A drone's tank, pumps and legs form a module that latches under its frame. One yoke closes each end. Datum: in the seating plane, midway between the legs and in line with their clamped ends; x across, y up, z outward.

- Frame: pads 43 x 29 mm at x ±112, z 18; recesses 6.9 mm deep between x 66 and 84, both sides.
- Latches: bars 38 mm wide pull up at x ±112, y -26, just outside z 36.
- Rails: 20 mm square, along z at x ±112, y -51.5, ending at z 36; M5 screws from above at z -9.
- Legs: 22 mm tubes in the plane z 0, through x ±148, y -160, leaning 10° inward, ending 80 mm higher. M5 cross bolts 58 mm up. Clamps with M4 bolts 21 mm either side, 4 mm down.
- Radar guard: M4 at x ±44, y -46.
- Loads: 117 N down per rail; 113 N up per leg, 64 mm further out.
- One shape, both ends; 4,000 a year.

Many things meet here at odd angles, and the same shape serves 4,000 times a year, so a moulding pays. I use PA6-GF30: an open tray, 36 mm deep with 2.5 mm walls and ribs.

Only the pads should touch the frame. The top edge therefore lies 0.6 mm below them, and ribs lead from the pads down to the rails. Keys 5.4 mm high enter the frame's recesses and stop the module from sliding sideways.

The rail sockets run on 18 mm past the tray's open side. That makes them 54 mm long, which steadies the rails, and gives the M5 screws a seat.

Each leg lies in a half-round groove across two saddles 51 mm apart. Its foot stands 74 mm outside the cross bolt, so the saddles see 113 × 74 / 51 = 164 N. Ears at the lower end take the clamps, and a deep boss takes the cross bolt.

Ribbed hooks on the outer face catch the latches.

The model, in build123d:

```python
"""Leg yoke. Joins both legs and both rails at one end of the module; y runs up, with 0 at the face of the pads."""

import math
from build123d import *

WALL, RIB, DRAFT, CORE_DRAFT = 2.5, 1.8, 1, 0.6  # mouldings
CLEAR = {3: 3.4, 3.5: 3.9, 4: 4.5, 4.8: 5.3, 5: 5.5, 6: 6.6}  # clearance holes
BEAM_X = 112
END_DEPTH = 36
COLLAR = 18
JOINT_Z, JOINT_KEY = 560, [(66, 0), (70, 6), (80, 6), (84, 0)]  # where the payload module meets the airframe
END_W = 158
SEAT_PAD, SEAT_RELIEF = (44, 30), 0.6  # level pads on which the module seats, in line with the latches
HOOK_Z = 534
GUARD_SCREWS = [(x, z) for z in (514, 466) for x in (-44, 44)]
RAIL_Z = 508.5
RAIL = 20
LEG_D = 22
LEG_X = 148
LEG_Z = 400
LEG_LEAN = 10
LEG_GRIP = 80
LEG_BOLT = 58
CLAMP_EAR = 21
CUT = Mode.SUBTRACT


def sin(angle):
    return math.sin(math.radians(angle))


def cos(angle):
    return math.cos(math.radians(angle))


def tan(angle):
    return math.tan(math.radians(angle))


def on_leg(up, out=0, height=0):
    """Width and height of a place on the right leg's clamped end."""
    return LEG_X - up * sin(LEG_LEAN) + out * cos(LEG_LEAN), LEG_Z + up * cos(LEG_LEAN) + out * sin(LEG_LEAN) - height


def both(half):
    """A symmetric row of corners from its right half."""
    return [*half, *((-x, *rest) for x, *rest in half[::-1] if x)]


def outline(corners, r=0, inset=0):
    """A face through corners (x, y) or (x, y, radius), rounded by r and drawn in by inset."""
    if sum(a[0] * b[1] - a[1] * b[0] for a, b in zip(corners, corners[1:] + corners[:1])) < 0:
        corners = corners[::-1]
    points, turns = [Vector(*c[:2]) for c in corners], []
    for k, p in enumerate(points):
        a, b = (p - points[k - 1]).normalized(), (points[(k + 1) % len(points)] - p).normalized()
        half = math.atan2(a.cross(b).Z, a.dot(b)) / 2
        inward = Vector(0, 0, 1).cross(a + b).normalized()
        p += inward * inset / math.cos(half)
        radius = corners[k][2] if len(corners[k]) > 2 else r
        radius = radius and max(radius - inset * math.copysign(1, half), 1.5)
        run, bulge = radius * abs(math.tan(half)), math.copysign(radius / math.cos(half) - radius, half)
        turns.append((p - a * run, p + inward * bulge, p + b * run))
    edges = []
    for turn, following in zip(turns, turns[1:] + turns[:1]):
        if turn[0] != turn[2]:
            edges.append(Edge.make_three_point_arc(*turn))
        if turn[2] != following[0]:
            edges.append(Edge.make_line(turn[2], following[0]))
    return Face(Wire(edges))


def oblong(w, h, x=0, y=0):
    return [(x - w / 2, y - h / 2), (x + w / 2, y - h / 2), (x + w / 2, y + h / 2), (x - w / 2, y + h / 2)]


def rect(w, h, r=0, x=0, y=0):
    return outline(oblong(w, h, x, y), r)


def pad(face, z0, z1, draft=DRAFT, edge=0, bevel=0, mode=Mode.ADD):
    """Extrudes a face from z0 to z1, narrowing by the draft; the far edge is rounded or bevelled."""
    way = math.copysign(1, z1 - z0)
    solid = Solid.extrude(Pos(0, 0, z0) * face, (0, 0, z1 - z0))
    if draft:
        solid = solid.draft([f for f in solid.faces() if abs(f.normal_at().Z) < 0.5], Plane((0, 0, z0), z_dir=(0, 0, way)), draft)
    far = solid.faces().sort_by(Axis.Z)[-1 if way > 0 else 0].edges()
    add(solid.fillet(edge, far) if edge else solid.chamfer(bevel, None, far) if bevel else solid, mode=mode)


def turned(profile, mode=Mode.ADD):
    """Revolves corners (radius, z) about z."""
    add(Solid.revolve(Plane.XZ * outline(profile), 360, Axis.Z), mode=mode)


def post(d, z0, z1, draft=0, mode=Mode.ADD):
    """A round boss, d across at z0, narrowing toward z1 by the draft."""
    turned([(0, z0), (d / 2, z0), (d / 2 - abs(z1 - z0) * tan(draft), z1), (0, z1)], mode)


def bore(d, z0, z1, draft=0):
    post(d, z0, z1, draft, CUT)


def at(point, z=(0, 0, 1), x=None):
    """The place at a point, with its z and x axes."""
    return Plane(point, x_dir=x, z_dir=z).location


def seat_pads(level, way):
    """Places of the yoke's two pads, with z out of their faces."""
    return [at((x, level, END_DEPTH / 2), (0, way, 0), (1, 0, 0)) for x in (-BEAM_X, BEAM_X)]


def rail_screw_holes():
    return [at((x, RAIL_Z + RAIL / 2 - JOINT_Z, -COLLAR / 2), (0, 1, 0)) for x in (-BEAM_X, BEAM_X)]


def leg(up, out=0):
    return on_leg(up, out, JOINT_Z)

floor, rail = END_DEPTH - WALL, RAIL_Z - JOINT_Z
corners = both([(72, -62), (80, -86, 10), leg(14, -27), leg(6, -15), leg(-13, -15), leg(-13, 15), (END_W, -70, 30), (END_W, -SEAT_RELIEF),
                *((x, z - SEAT_RELIEF, 3) for x, z in JOINT_KEY[::-1])])
legs = [Pos(side * leg(0)[0], leg(0)[1]) * Rot(0, 0, side * LEG_LEAN) for side in (1, -1)]
with BuildPart() as yoke:
    pad(outline(corners, 5), 0, END_DEPTH, edge=2)
    with Locations(legs):  # ears for the clamps
        pad(rect(2 * CLAMP_EAR + 13, 16, 6, 0, -4), 0, 4)
    with BuildPart(mode=CUT):
        pad(outline(corners, 5, WALL), 0, floor)
        with Locations([place * Pos(0, up) for place in legs for up in (24, LEG_GRIP - 5)]):  # saddles
            pad(rect(130, 2.4), floor, 0, CORE_DRAFT, mode=CUT)
        with Locations([place * Pos(0, LEG_BOLT) for place in legs]):
            post(17, floor, 9, DRAFT, CUT)
        with Locations(both([(24, 0), (60, 0)])):  # ribs
            pad(rect(RIB, 140), floor, 14, CORE_DRAFT, mode=CUT)
        with Locations(both([(BEAM_X + x, -20) for x in (-9, 9)])):  # ribs from the pads to the rails
            pad(rect(2.2, 38), floor, 6, CORE_DRAFT, mode=CUT)
    with Locations(seat_pads(0, 1)):
        pad(rect(*SEAT_PAD), -2, 0, 10)
    with Locations(both([(BEAM_X, rail)])):  # sockets for the rails
        pad(rect(RAIL + 7, RAIL + 7, 3), floor, -COLLAR, CORE_DRAFT)
        pad(rect(RAIL + 1.3, RAIL + 1.3), END_DEPTH, -COLLAR, CORE_DRAFT, mode=CUT)
    with Locations(rail_screw_holes()):
        bore(CLEAR[5], 5, 0, DRAFT)
    with Locations(both([(BEAM_X, HOOK_Z - JOINT_Z)])):  # catches for the latches
        pad(rect(34, 3.5, 0, 0, 1.75), END_DEPTH, END_DEPTH + 14)
        with Locations((-15, 6), (0, 6), (15, 6)):
            pad(rect(2.4, 10), END_DEPTH, END_DEPTH + 12)
    with Locations(legs):
        with Locations(at((0, 0, 0), (0, 1, 0), (1, 0, 0))):
            bore(LEG_D, -20, LEG_GRIP + 1)
        with Locations((0, LEG_BOLT)):
            bore(12, END_DEPTH, 14, DRAFT)
            bore(CLEAR[5], 14, 8, DRAFT)
        with Locations(both([(CLAMP_EAR, -4)])):
            bore(CLEAR[4], 4, 0, DRAFT)
    with Locations([(x, z - JOINT_Z) for x, z in GUARD_SCREWS[:2]]):
        bore(CLEAR[4], END_DEPTH, floor - 1, DRAFT)

result = yoke.part
```
